Please design the front section of our 2 m unmanned aircraft. Datum: the beak, X aft, Y right, Z up, in mm. The outside follows the given skin surface, about 375 wide at the rear joint, x = 176. There the next section has two locating pegs, 8 in diameter and 4 long, at y = ±157, z = 14. The nose leg's mounting meets the middle of that joint below z = 50 and can bring 230 N.

Two cameras look forward at y = ±136, z = 89: 18 barrels, seated at x = 173, with M8 stems. Around them we need at least 1,000 mm² of cooling inlet in all, and an airspeed probe with a hose end for the section behind.

A battery sled, 108 wide and 3 thick, slides down a 35° slope to x = 58, z = -14. The pack's 72 × 60 end face pushes forward with up to 55 N on landing. Weight matters. Ten a year.

Skin, camera mounts, air inlets and battery stop all have to share one light shell, so I print it in PA12 powder with a 0.8 mm wall; ten a year would not repay a mould.

Each camera stands in a twelve-pointed star recess. Its 3 mm floor is cut away to a hub and three 2 mm spokes, which leaves about 700 mm² open per side, 1,400 mm² in all. The airspeed probe is a printed tube, 4 mm outside and 2 mm inside, in the left recess. It runs 10 mm past the joint to take its hose.

The pack bears on a sloping 2.4 mm bulkhead, 80 mm wide. 55 N over 72 × 60 mm is only 0.013 MPa of pressure, and a rib running forward to the beak backs the plate. What counts is bending beside that rib: each half takes 27.5 N at a mean 18 mm, so 495 N mm. Over the pack's 60 mm height alone, with no help from the skin, that is 8.6 MPa, and PA12 bears about 45. Two channels on 1 mm webs guide the sled with 0.5 mm of play a side.

The rear frame has windows to save weight, but its middle is solid below z = 50, where the nose leg's load arrives. Two 8.3 mm sockets take the pegs.

The model, in CadQuery:

```python
"""Nose."""

import math
import cadquery as cq

CHORD_SHARES = (0, 0.015, 0.07, 0.17, 0.31, 0.48, 0.66, 0.82, 0.95, 1)
SKIN_ROWS = [
    ((-7, 0, 0), (1514, 0, -5), (103, 190, 229, 207, 169, 128, 78, 41), (-17, -55, -114, -153, -141, -86, -30, -38)),
    ((14, 65, 0), (1472, 28, -6), (101, 186, 223, 203, 170, 130, 86, 44), (-16, -54, -111, -149, -141, -91, -36, -32)),
    ((75, 128, 0), (1414, 62, -7), (87, 170, 208, 196, 167, 131, 92, 56), (-15, -53, -107, -143, -136, -93, -42, -32)),
    ((161, 185, 0), (1404, 125, -8), (66, 140, 181, 181, 155, 124, 89, 49), (-14, -48, -96, -130, -122, -84, -41, -24)),
    ((276, 230, -1), (1398, 215, -8), (47, 105, 139, 150, 135, 110, 78, 34), (-13, -43, -83, -110, -100, -68, -30, -16)),
    ((327, 262, -8), (1383, 305, -9), (29, 83, 120, 136, 124, 97, 64, 24), (-18, -42, -72, -85, -67, -35, -14, -8)),
    ((365, 298, -16), (1353, 430, -9), (15, 66, 103, 122, 114, 93, 62, 25), (-23, -34, -46, -40, -17, -2, 1, -4)),
    ((438, 365, -28), (1299, 620, -5), (-3, 38, 72, 90, 88, 74, 52, 21), (-35, -38, -35, -18, 2, 13, 12, 0)),
    ((513, 441, -38), (1239, 820, -1), (-19, 10, 38, 60, 68, 61, 44, 20), (-45, -46, -39, -19, 7, 20, 17, 2)),
    ((555, 489, -44), (1200, 945, 0), (-28, -4, 20, 41, 55, 52, 38, 18), (-51, -50, -43, -23, 2, 17, 16, 1)),
    ((571, 507, -46), (1186, 990, 1), (-36, -22, -6, 12, 35, 37, 23, 11), (-48, -45, -38, -20, 12, 24, 15, 2)),
    ((574, 510, -47), (1183, 1000, 1), (-45, -40, -28, -10, 24, 32, 15, 5), (-45, -40, -28, -10, 24, 32, 15, 5)),
]
UPPER, LOWER = 1, -1
RIGHT, LEFT = 1, -1
SIDES = (LEFT, RIGHT)
WALL = 0.8
EDGE = 1  # trailing edge and tip edge are blunt
NOSE_SEAM = 176  # the skin is divided to suit the printer
ROOT_SEAM = 166
BEYOND = 1600  # clear of the aircraft in every direction
EYE_Y, EYE_Z = 136, 89
STAR_POINTS, STAR_TIP_R, STAR_ROOT_R = 12, 22, 15
BARREL_D = 18
EYE_FLOOR = NOSE_SEAM - 3
SPOKES, SPOKE = 3, 2  # hold the camera in the open floor, where the cooling air comes in
PITOT_MOUTH, PITOT_LENGTH = (166, -EYE_Y, EYE_Z + 14), 20  # in the left eye's top flute
NIPPLE_D, AIR_BORE = 4, 2
RIB, FLANGE, BAR = 0.8, 6, 5  # thickness, rim and bars of a lattice rib
NUB_D = 8
NUB_LENGTH = 4
NUB_INSET = 9
KEEL_Z = 50
RAIL_Y, RAIL_TOP, PLY = 46, 58, 3
TRAY_HALF = 54
SLED_AT = (58, 0, -14)
SLED_SLOPE = math.radians(35)
SLED_ENDS = (2, 275)
BATTERY_SIZE = (190, 72, 60)
SLED = cq.Plane(
    origin=SLED_AT,
    xDir=(math.cos(SLED_SLOPE), 0, math.sin(SLED_SLOPE)),
    normal=(-math.sin(SLED_SLOPE), 0, math.cos(SLED_SLOPE)),
)


def block(x0, x1, y0, y1, z0, z1, plane="XY"):
    """A box between two corners."""
    return cq.Workplane(plane).pushPoints([(x0, y0, z0)]).box(x1 - x0, y1 - y0, z1 - z0, centered=False)


def spline_weights(count, t):
    """The points that count at t (0 to 1) on a clamped cubic B-spline, each with its weight."""
    spans = count - 3
    first = min(max(int(t * spans), 0), spans - 1)
    knots = [min(max(k - 3, 0), spans) for k in range(first, first + 7)]
    weights = [1.0]
    for degree in (1, 2, 3):
        shares = [(t * spans - knots[k]) / (knots[k + degree] - knots[k]) for k in range(4 - degree, 4)]
        passed = [w * s for w, s in zip(weights, shares)]
        weights = [w - out + gained for w, out, gained in zip(weights + [0], passed + [0], [0] + passed)]
    return list(enumerate(weights, first))


def guide_points(face):
    """The rows of one face as points, from the left tip to the right."""
    rows = []
    for lead, trail, upper, lower in SKIN_ROWS:
        levels = [lead[2], *(z + face * EDGE / 2 for z in (*(upper if face == UPPER else lower), trail[2]))]
        rows.append([(lead[0] + (trail[0] - lead[0]) * s, lead[1] + (trail[1] - lead[1]) * s, z) for s, z in zip(CHORD_SHARES, levels)])
    return [[(x, -y, z) for x, y, z in row] for row in rows[:0:-1]] + rows


GUIDES = {face: guide_points(face) for face in (UPPER, LOWER)}


def skin_point(face, chord, span, depth=0):
    """The point at chord (0 to 1) and span (-1 to 1), at a depth under the skin."""
    rows = GUIDES[face]
    terms = [(a * b, rows[j][i]) for j, a in spline_weights(len(rows), (span + 1) / 2) for i, b in spline_weights(len(CHORD_SHARES), chord)]
    here = cq.Vector(*(sum(w * p[k] for w, p in terms) for k in range(3)))
    if not depth:
        return here
    aft, out = skin_point(face, chord + 1e-4, span) - here, skin_point(face, chord, span + 1e-4) - here
    return here - aft.cross(out).normalized() * (face * depth)


def boundary(holds, outside, inside):
    """Where a condition begins to hold between two values."""
    for _ in range(15):
        middle = (outside + inside) / 2
        outside, inside = (outside, middle) if holds(middle) else (middle, inside)
    return inside


def headroom(x, y):
    """Lowest and highest z that stay a rib's rim inside the skin at x, y."""
    def chord_y(span):
        lead, trail = skin_point(UPPER, 0, span), skin_point(UPPER, 1, span)
        return lead.y + (trail.y - lead.y) * min(max((x - lead.x) / (trail.x - lead.x), 0), 1)

    span = boundary(lambda s: chord_y(s) > abs(y), 0, 1)
    chord = boundary(lambda c: skin_point(UPPER, c, span).x > x, 0, 1)
    if chord < 0.01 or span > 0.97:
        return [0, 0]
    levels = [(skin_point(face, chord, span).z, skin_point(face, chord, span, 1).z) for face in (LOWER, UPPER)]
    return [z + FLANGE / (under - z) for z, under in levels]


SPANS = [k / 40 for k in range(-20, 41)]  # from the left flank to the right tip


def skin():
    """Body and right wing as one solid, lofted through its sections."""
    chords = [k / 7 for k in range(8)]

    def curve(face, span):
        ways = [(skin_point(face, c + 1e-6, span) - skin_point(face, c - 1e-6, span)) * (1 / 2e-6) for c in (0, 1)]
        return cq.Edge.makeSpline([skin_point(face, c, span) for c in chords], tangents=ways, parameters=chords, scale=False)

    return cq.Solid.makeLoft([
        cq.Wire.assembleEdges([
            curve(UPPER, s),
            cq.Edge.makeLine(skin_point(UPPER, 1, s), skin_point(LOWER, 1, s)),
            curve(LOWER, s),
        ])
        for s in SPANS
    ])


def room():
    """The hollow inside the skin. It stops short of the chine, the trailing edge and the tip, which are solid."""
    def chords(span):
        clear = lambda c: (skin_point(UPPER, c, span, WALL) - skin_point(LOWER, c, span, WALL)).z
        first, last = boundary(lambda c: clear(c) > 4, 0, 0.3), boundary(lambda c: clear(c) > 1, 1, 0.3)
        return [first + (last - first) * k / 28 for k in range(29)]

    rows = [(span, chords(span)) for span in (*SPANS[1:-5], 0.89, 0.905, 0.92, 0.935, 0.95, 0.96, 0.97, 0.98)]
    top, bottom = (
        cq.Face.makeSplineApprox([[skin_point(face, c, span, WALL) for c in row] for span, row in rows], tol=0.01, minDeg=3, maxDeg=3)
        for face in (UPPER, LOWER)
    )
    sides = [cq.Face.makeRuledSurface(a, b) for a, b in zip(top.Edges(), bottom.Edges())]
    return cq.Solid.makeSolid(cq.Shell.makeShell([top, bottom, *sides]))


def nose_frame():
    """The frame behind the eyes. Its middle is solid below, where it carries the nose leg, and open above for the battery."""
    seam = cq.Workplane("YZ", origin=(NOSE_SEAM, 0, 0))
    posts = (-162, -62, 62, 162)
    windows = seam
    for a, b in zip(posts, posts[1:]):
        a += BAR / 2
        b -= BAR / 2
        cuts = [(u, *headroom(NOSE_SEAM, u)) for u in (a + (b - a) * k / 5 for k in range(6))]
        cuts = [(u, low, high) for u, low, high in cuts if high - low > FLANGE]
        windows = windows.polyline([(u, low) for u, low, _ in cuts] + [(u, high) for u, _, high in cuts[::-1]]).close()
    windows = windows.extrude(2 * RIB, both=True)
    beam = block(NOSE_SEAM - 5, NOSE_SEAM + 5, -202, 202, 2 * KEEL_Z - RAIL_TOP, RAIL_TOP)

    eyes = [(side * EYE_Y, EYE_Z) for side in SIDES]
    # the two nubs that locate neighbours on the seam
    nub_y = ROOT_SEAM - NUB_INSET
    nub_z = round(sum(headroom(NOSE_SEAM, nub_y)) / 2) - 20
    nubs = [(side * nub_y, nub_z) for side in SIDES]
    return (
        block(NOSE_SEAM - RIB, NOSE_SEAM + RIB, -202, 202, -160, 230)
        .cut(windows.cut(beam))
        .union(seam.pushPoints(eyes).circle(STAR_TIP_R + 4.5).extrude(RIB, both=True))
        .cut(seam.pushPoints(eyes).circle(STAR_TIP_R + 0.5).extrude(2 * RIB, both=True))
        .union(seam.pushPoints(nubs).circle(NUB_D / 2 + 2.5).extrude(NUB_LENGTH, both=True))
        .cut(seam.pushPoints(nubs).circle(NUB_D / 2 + 0.15).extrude(-NUB_LENGTH))
        .union(block(NOSE_SEAM - RIB, NOSE_SEAM + RIB, -62, 62, -160, KEEL_Z))
    )


def star(tip_r, root_r, x0, x1):
    """Both eyes' star prisms, from x0 to x1."""
    eyes = cq.Workplane("YZ", origin=(x0, 0, 0))
    for side in SIDES:
        points = []
        for k in range(2 * STAR_POINTS):
            r, angle = root_r if k % 2 else tip_r, k * math.pi / STAR_POINTS
            points.append((side * EYE_Y + r * math.cos(angle), EYE_Z + r * math.sin(angle)))
        eyes = eyes.polyline(points).close()
    return eyes.extrude(x1 - x0)


def sled_rails():
    """The two channels that the sled slides in, each on a web. They run on behind the joint, where this part is cut off."""
    start, end = 25, SLED_ENDS[1] - 7
    low, high = (SLED.toWorldCoords((x, 0, -1)) for x in (start, end))
    return (
        cq.Workplane("XZ", origin=(0, RAIL_Y, 0))
        .polyline([(low.x, low.z), (low.x, -100), (NOSE_SEAM, -100), (NOSE_SEAM, KEEL_Z), (high.x, KEEL_Z), (high.x, high.z)])
        .close()
        .extrude(0.5, both=True)
        .union(block(start, end, RAIL_Y - 5, TRAY_HALF + 1.7, -1.6, 0, SLED))
        .union(block(start, end - 25, TRAY_HALF + 0.5, TRAY_HALF + 1.7, 0, PLY + 0.5, SLED))
        .union(block(start, end - 25, TRAY_HALF - 3, TRAY_HALF + 1.7, PLY + 0.5, PLY + 1.7, SLED))
        .mirror("XZ", union=True)
    )


ducts = star(STAR_TIP_R + 3, STAR_ROOT_R + 1.5, EYE_FLOOR - 100, NOSE_SEAM + 1)

# bears on the battery's whole face, with a rib to the beak
bulkhead = block(-2.4, 0, -BATTERY_SIZE[1] / 2 - 4, BATTERY_SIZE[1] / 2 + 4, -40, 110, SLED).union(
    block(-70, 0, -0.6, 0.6, -40, 110, SLED)
)

inlets = star(STAR_TIP_R, STAR_ROOT_R, EYE_FLOOR, NOSE_SEAM)
for side in SIDES:  # hub and spokes stay
    eye = cq.Workplane("YZ", origin=(EYE_FLOOR, side * EYE_Y, EYE_Z))
    inlets = (
        inlets.cut(eye.circle(BARREL_D / 2).extrude(5, both=True))
        .cut(eye.polarArray(STAR_ROOT_R, 90, 360, SPOKES).box(STAR_TIP_R, SPOKE, 10))
        .union(eye.circle(4.2).extrude(NOSE_SEAM - EYE_FLOOR))
    )

# the skin ahead of the seam, with all that is printed inside it
inside = nose_frame().union(ducts).union(sled_rails()).union(bulkhead)
hollow = (
    cq.Workplane(obj=room())
    .intersect(block(-10.5, NOSE_SEAM + 0.5, -195.5, 195.5, -BEYOND, BEYOND))
    .cut(inside)
)
pitot = cq.Workplane("YZ", origin=PITOT_MOUTH)
nose = (
    cq.Workplane(obj=skin())
    .intersect(block(-10, NOSE_SEAM, -195, 195, -BEYOND, BEYOND))
    .cut(hollow)
    .cut(star(STAR_TIP_R, STAR_ROOT_R, EYE_FLOOR - 100, EYE_FLOOR))
    .cut(inlets)
    .union(pitot.circle(NIPPLE_D / 2).extrude(PITOT_LENGTH))
    .cut(pitot.circle(AIR_BORE / 2).extrude(PITOT_LENGTH))
)

result = nose
```
